A breaker's release lever may rise only when the breaker stands exactly at connected, test or isolated. This bar links the lever to the position.

Datum is the axis of the racking shaft, 20 mm thick. The lever's 5 mm pin stands 138.1 from it with the lever up and 149.1 with it down, in directions half a degree apart. On the shaft sits a sector, radius 45 and 4 thick, with a notch 6.8 wide and 12 deep at each position, centred on the line to the raised lever's pin. At connected the racking drive stands at its end stop. The bar runs flat along one side of the lever; the sector lies on the other side, 5.5 to 9.5 from the face they share.

The lever's spring pushes the bar toward the shaft with about 20 N. The bar must stay in line without a guide of its own. 600 a year.

The lever's pin moves 11 along the bar, and the notches are 12 deep. So a tongue on the bar can drop into a notch when the lever rises, and ride on the rim when it can't. With the lever down the tongue clears the 45 mm rim by 0.2; in a notch it stops about 1 above the floor.

The shaft itself is the guide: the bar's end is forked over it with a 20.3 slot. With the lever up the jaws reach 14 beyond the shaft's axis. Pulled out by 11, they still end 3 past it and hold the shaft at its full width, with 0.15 of play a side, which is 0.1 at the tongue. Jaws of 8 would then end 3 short of the axis, where the shaft is still narrower, and leave 0.6 at the tongue. The half degree between the pin's two directions adds 0.4 at the rim, so the tongue can stand 0.5 off the notch's middle; with the short jaws it would be 1.0. A tongue 5 wide allows 0.9. One of 6 would allow only 0.4, and at connected, where the shaft can't turn on to meet it, the lever might stay down.

Everything comes from one 2 mm sheet of DC01, laser cut. The tongue is 5 wide, for 0.9 a side in the notch, and 18 long, so it reaches right across the sector. It is cut from a window in the bar and folded square. Round that window the bar is 32 wide, and it tapers to 12 at the pin. For 20 N that is ample. The eye is reamed to 5 and the bar zinc plated.

The model, in FreeCAD:

```python
"""Catch bar. Forked over the racking shaft at the origin. Between the positions its tongue rides on the sector, and so keeps the release lever down."""

import math
import FreeCAD as App
import Part
from FreeCAD import Vector


def polar(centre, radius, angle):
    return centre[0] + radius * math.cos(math.radians(angle)), centre[1] + radius * math.sin(math.radians(angle))


LATCH = (-5, 238)
JOURNAL_D = 20
FLAG_T = 2
RELEASE_SWING = 36
RACK = (130, 192)
SECTOR_R = 45
TONGUE_W = 5
TONGUE_L = 18
CATCH_ARM, CATCH_ANGLE = 18, 53
CATCH_PIN = polar(LATCH, CATCH_ARM, CATCH_ANGLE)
CATCH_L = math.dist(RACK, CATCH_PIN)
CATCH_LIFT = math.dist(RACK, polar(LATCH, CATCH_ARM, CATCH_ANGLE + RELEASE_SWING)) - CATCH_L


def outline(*corners):
    """A face through corners (u, v), or (u, v, radius) where one is rounded."""
    points = [Vector(corner[0], corner[1], 0) for corner in corners]
    runs = []
    for k, corner in enumerate(corners):
        point = points[k]
        if len(corner) == 2:
            runs.append([point])
            continue
        radius = corner[2]
        back = (points[k - 1] - point).normalize()
        ahead = (points[(k + 1) % len(points)] - point).normalize()
        half_angle = back.getAngle(ahead) / 2
        inward = (back + ahead).normalize()
        setback = radius / math.tan(half_angle)
        middle = point + inward * (radius / math.sin(half_angle) - radius)
        runs.append([point + back * setback, middle, point + ahead * setback])
    edges = []
    for k, run in enumerate(runs):
        edges.append(Part.LineSegment(runs[k - 1][-1], run[0]).toShape())
        if len(run) == 3:
            edges.append(Part.Arc(*run).toShape())
    return Part.Face(Part.Wire(edges))


tongue, jaw = SECTOR_R + 0.2 - CATCH_LIFT + FLAG_T / 2, JOURNAL_D / 2 + 0.15
# The jaws still end 3 past the shaft's axis when the lever is down
half = [(-14, jaw, 1), (-14, 16, 2), (tongue + 10, 16, 10), (tongue + 30, 6, 10), (CATCH_L + 6, 6, 5)]
profile = outline(*half, *[(u, -v, radius) for u, v, radius in half[::-1]], (jaw + 2, -jaw, 8), (jaw + 2, jaw, 8))
piece = profile.extrude(Vector(0, 0, FLAG_T))

# Window around the tongue
left, right, side = tongue - TONGUE_L - 1, tongue + 5, TONGUE_W / 2 + 2
window = outline((left, -side, 0.9), (right, -side, 0.9), (right, side, 0.9), (left, side, 0.9))
piece = piece.cut(window.extrude(Vector(0, 0, FLAG_T)))

# Tongue, folded down with an inner radius of 2; its section is drawn in (x, z)
section = outline(
    (tongue + 6, 0),
    (tongue + 6, FLAG_T),
    (tongue - FLAG_T / 2, FLAG_T, 2 + FLAG_T),
    (tongue - FLAG_T / 2, FLAG_T - TONGUE_L),
    (tongue + FLAG_T / 2, FLAG_T - TONGUE_L),
    (tongue + FLAG_T / 2, 0, 2),
)
section.rotate(Vector(0, 0, 0), Vector(1, 0, 0), 90)
section.translate(Vector(0, -TONGUE_W / 2, 0))
piece = piece.fuse(section.extrude(Vector(0, TONGUE_W, 0))).removeSplitter()

piece = piece.cut(Part.makeCylinder(5 / 2, FLAG_T, Vector(CATCH_L, 0, 0)))

result = piece
Part.show(result)
```
